Two of these side plates carry a sloping footplate on a brace 75 mm wide and 50 mm deep. They stand either side of the brace, 76 mm apart. Measure along the footplate's underside from its low edge, and down square to it. The footplate is 368 mm long. Two ribs, each 40 mm wide and 20 deep, run across under it, centred at 90 and 270 mm. M12 bolts pass through the brace at 238 mm along and 85 down, and at 324 along and 54 down. A user under load puts 3.7 kN on the footplate, shared by both plates, centred anywhere between the ribs. Indoors. 3,000 a year.

The plate hangs from two bolts near its high end and carries a load that may sit over the far rib. So it is shallow at the low end, 28 mm, and deepens to about 110 mm at the first bolt. There 1,850 N acting 148 mm away gives about 30 MPa, and about 40 at the rib notch just beyond, so 5 mm mild steel is plenty.

The top edge runs from 30 to 340 mm along the footplate, for welding. Two notches, 40.2 mm wide and 20.1 mm deep, let the ribs pass through in one piece and locate them in the weld jig. Under the bolts the lower edge runs parallel to their line, 22 mm from their centres. The lower corners are rounded by 10 mm because shins and hands come near them. The outline and the 13.5 mm bolt holes are cut in one laser pass, with no folding.

The part in CadQuery (millimetres):

```python
"""Cheek."""

from math import cos, radians, sin
import cadquery as cq

WIDE, DEEP, CORNER = 75, 50, 5  # the brace's width and depth, and the corner radius of brace and ribs
PLATE = 5
M12_HOLE = 13.5
SLIP = 0.2
BASE_Z = 95
BASE_TOP = BASE_Z + DEEP / 2
SADDLE_TOP = BASE_TOP + PLATE
CLASP_FACE = WIDE / 2 + PLATE
BRACE_RUN = 216.5  # the brace's level run; it climbs at 45 degrees
BRACE_FRONT_X = -CLASP_FACE - BRACE_RUN
DECK_X, DECK_Z, DECK_SLOPE = -458, 158, 25
DECK_T = 3
RIB_W = 40
RIB_H = 20
RIB_AT = (90, 270)
CHEEK_FROM, CHEEK_TO, CHEEK_NOSE, CHEEK_EDGE = 30, 340, 28, 31
DECK_BOLTS = (76, 168)


def polar(point, length, angle):
    return (point[0] + length * cos(radians(angle)), point[1] + length * sin(radians(angle)))


FRONT_BRACE = cq.Location(cq.Vector(BRACE_FRONT_X, 0, SADDLE_TOP), cq.Vector(0, 1, 0), -45)
DECK = cq.Location(cq.Vector(DECK_X, 0, DECK_Z), cq.Vector(0, 1, 0), -DECK_SLOPE) * cq.Location(
    cq.Vector(0, 0, -DECK_T)
)

bolts = [(DECK.inverse * FRONT_BRACE * cq.Location(cq.Vector(x, 0, 0))).toTuple()[0] for x in DECK_BOLTS]
low, high = [(p[0], p[2]) for p in bolts]

ribs = (
    cq.Workplane("XY")
    .pushPoints([(x, 0) for x in RIB_AT])
    .rect(RIB_W + SLIP, 2 * RIB_H + SLIP)
    .extrude(PLATE)
    .edges("|Z")
    .fillet(CORNER - 1)
)

cheek = (
    cq.Workplane("XY")
    .polyline(
        [
            (CHEEK_FROM, 0),
            (CHEEK_FROM, -CHEEK_NOSE),
            polar(low, CHEEK_EDGE, -90 - DECK_SLOPE),
            polar(high, CHEEK_EDGE, -DECK_SLOPE),
            (CHEEK_TO, 0),
        ]
    )
    .close()
    .extrude(PLATE)
    .edges("|Z")
    .filter(lambda e: e.Center().y < -1)
    .fillet(2 * PLATE)
    .cut(ribs)
    .faces(">Z")
    .workplane(origin=(0, 0, 0))
    .pushPoints([low, high])
    .hole(M12_HOLE)
)

result = cheek
```
